Design the bearing housing for a robot's steered wheel; four per robot, 3,200 a year. The datum is the deck's underside, on the pivot's upright axis.

Deck and cross beam together are 8 mm thick. Both have a 58.4 mm hole, and four 6.6 mm holes at ±28, ±25 mm for M6 × 20 screws from below. Beyond the ±25 mm the beam has upright ribs, whose inner faces stand 34 mm from the axis and reach up to +21 mm. Two taper roller bearings, 25 × 47 × 15, sit with the backs of their outer rings toward each other, at −23 and −1 mm. Outside each follows a shaft seal, 47 mm across and 7 mm wide. A turning lever sweeps past at +23 mm, and the tip of its M8 screw, 50 mm from the axis, hangs down to +21.6 mm. The shaft's flange turns at −49 mm.

The wheel runs 110 mm to the side, with its hub 146 mm below the datum. A kerb can strike it there with a level 1 kN. Spray, grit and road salt reach the housing.

The blow bends the joint at the beam's top with 1,000 × 154 mm = 154 N m. Two screws 50 mm from the opposite pair then pull 1.5 kN each, which M6 in aluminium bears easily with 12 mm of thread.

The shape is a tube with four ears, so it is sawn from an extruded 6061-T6 profile. At 3,200 a year the die pays, and the 41 mm bore comes with it. The lathe removes the ears from the lower 55 mm and leaves a 58 mm spigot that passes through beam and deck. The ears remain 14 mm high and rest on the beam, tapped through.

Both ends are bored to 46.94 mm, a 0.06 mm press on the bearings' outer rings. The 22 mm of original bore between them leaves shoulders 3 mm high. The wall round the bearings is 5.5 mm.

The length of 69 mm takes bearings and seals, and stays 1 mm below the lever and 2 mm above the flange. The ears reach 32 mm toward the beam's ribs and 44.5 mm from the axis at their corners, which leaves 2 mm to the ribs and 1.5 mm to the lever's screw.

CAD program (CadQuery, mm):

```python
"""Pivot housing, about the pivot's axis. z = 0 is the ground; the deck's underside, the datum, lies at z = 273."""

import math
import cadquery as cq

HOUSING_D, HOUSING_LOW, HOUSING_TOP, LOW_BEARING, TOP_BEARING = 58, 226, 295, 250, 272
HOUSING_BOLTS = [(x, y) for x in (-28, 28) for y in (-25, 25)]
TAPER_D = 47
PIVOT_PRESS = 0.06
DECK_LOW = 273
DECK_T = 4
DECK_TOP = DECK_LOW + DECK_T
BEAM_TOP = DECK_TOP + DECK_T


def level(z):
    return cq.Workplane("XY", origin=(0, 0, z))


def turn(outline):
    """Revolves an outline of (radius, z) about z."""
    return cq.Workplane("XZ").polyline(outline).close().revolve(360, (0, 0, 0), (0, 1, 0))


HOUSING_BORE, EAR_R, CUP_SEAT = 41, 7, (TAPER_D - PIVOT_PRESS) / 2

seat = CUP_SEAT

# The tube below the beam's top
housing = level(HOUSING_LOW).circle(HOUSING_D / 2).extrude(BEAM_TOP - HOUSING_LOW).faces("<Z").edges().chamfer(1)

# The head with four ears, each slot spanning two opposite bolts
head = level(BEAM_TOP).circle(HOUSING_D / 2 + 1).extrude(HOUSING_TOP - BEAM_TOP)
bolt_x, bolt_y = HOUSING_BOLTS[-1]
ear_angle = math.degrees(math.atan2(bolt_y, bolt_x))
for angle in (ear_angle, -ear_angle):
    ears = level(BEAM_TOP).slot2D(2 * math.hypot(bolt_x, bolt_y) + 2 * EAR_R, 2 * EAR_R, angle)
    head = head.union(ears.extrude(HOUSING_TOP - BEAM_TOP))
housing = housing.union(head)

# The bore and the bearings' seats
housing = housing.cut(level(HOUSING_LOW).circle(HOUSING_BORE / 2).extrude(HOUSING_TOP - HOUSING_LOW))
for mouth, floor, s in ((HOUSING_LOW, LOW_BEARING, 1), (HOUSING_TOP, TOP_BEARING, -1)):
    housing = housing.cut(turn([(0, mouth), (seat + 0.6, mouth), (seat, mouth + s), (seat, floor), (0, floor)]))

# The bolt holes
housing = housing.cut(level(BEAM_TOP).pushPoints(HOUSING_BOLTS).circle(6 / 2).extrude(HOUSING_TOP - BEAM_TOP))

result = housing
```
